- Push key for the front of a cabinet controller. A bare finger presses it to collapse a snap dome on the circuit board, and it must return by itself.
- Datum: the board's front, at the dome's centre. The dome is 8.4 mm across and 0.55 high, and snaps at 2.8 N. Only its middle may be pressed.
- The front panel guides the key in a bore 15.3 mm wide at the back and 15.1 at the front. Round the bore a collar, 18.3 mm outside, ends 2.2 mm above the board and can clamp something against it.
- The panel's surface lies 9.25 mm above the board. The key must stand at least 1 mm proud of it.
- The next key is 20 mm away, centre to centre.
- Dust and splashes reach the front and must not pass the key. Plant room, up to 40 °C.
- 30,000 a year.

The key has to move, spring back and seal its own opening, so I make all of it in one piece of compression-moulded silicone.

A rim 19.4 mm across lies under the panel's collar. It is 2.7 high in a 2.2 gap, so it is squeezed by 0.5 mm and seals against the collar. At 20 mm pitch two rims still clear each other by 0.6. From the rim a web 0.4 thick and 1 mm wide carries the button. It is unbroken all round, so water that runs down the bore stops there, and it is thin enough to give under a finger.

The button is 15 mm across, with about 0.14 mm of play each side in the bore, and ends 10.5 above the board, 1.25 proud. It is hollow. Inside, a stem ends in a 2.5 mm pip that just meets the dome's crown. The skirt stops 1 mm above the board, more than the dome's whole height, so the dome always collapses first.

At one place a notch 1 mm wide and 0.8 deep runs right across the rim's underside and vents the key. Without it, rim and web shut in about 660 mm³ of air, and 0.4 mm of travel displaces some 80 of it. That raises the pressure by about 14 kPa, which over 200 mm² adds 2.8 N, as much again as the dome's snap, and dulls the click. Air that leaks out under a long press would also hold the key back on its return. The rim's squeeze takes at most 0.5 of the notch's depth, so at least 0.3 stays open. The notch opens only to the dry side behind the panel, as the rim bridges it and its top still seals against the collar.

The part in FreeCAD (millimetres):

```python
"""Round key."""

import math
import FreeCAD as App
import Part
from FreeCAD import Vector

DRAFT = 0.5
FACE = 9
KEY = 15
KEY_RIM = 2.2
DOME = (8.4, 0.55)
VENT = (1, 0.8)  # width and depth


def drafted(radius, z, amount, angle=DRAFT):
    """Extrudes a circle along z, and drafts its sides from the circle's plane."""
    height = abs(amount)
    end_radius = radius - height * math.tan(math.radians(angle))
    return Part.makeCone(radius, end_radius, height, Vector(0, 0, z), Vector(0, 0, math.copysign(1, amount)))


rim = Part.makeCylinder(KEY / 2 + 2.2, KEY_RIM + 0.5)
rim = rim.cut(Part.makeCylinder(KEY / 2 + 1, KEY_RIM + 0.5))
web = Part.makeCylinder(KEY / 2 + 1, 0.4, Vector(0, 0, 1))

key = rim.multiFuse([web, drafted(KEY / 2, 1, FACE + 0.5)]).removeSplitter()
key = key.cut(drafted(KEY / 2 - 1.8, 0, FACE - 2, 1))

stem = drafted(3, FACE - 2, DOME[1] + 2.6 - FACE, 1)
pin = Part.makeCylinder(1.25, 0.6, Vector(0, 0, DOME[1]))
key = key.multiFuse([stem, pin]).removeSplitter()

# a notch under the rim lets the air out to the dry side
vent = Part.makeBox(VENT[0], KEY / 2, VENT[1], Vector(-VENT[0] / 2, KEY / 2, 0))
key = key.cut(vent)

result = key
Part.show(result)
```
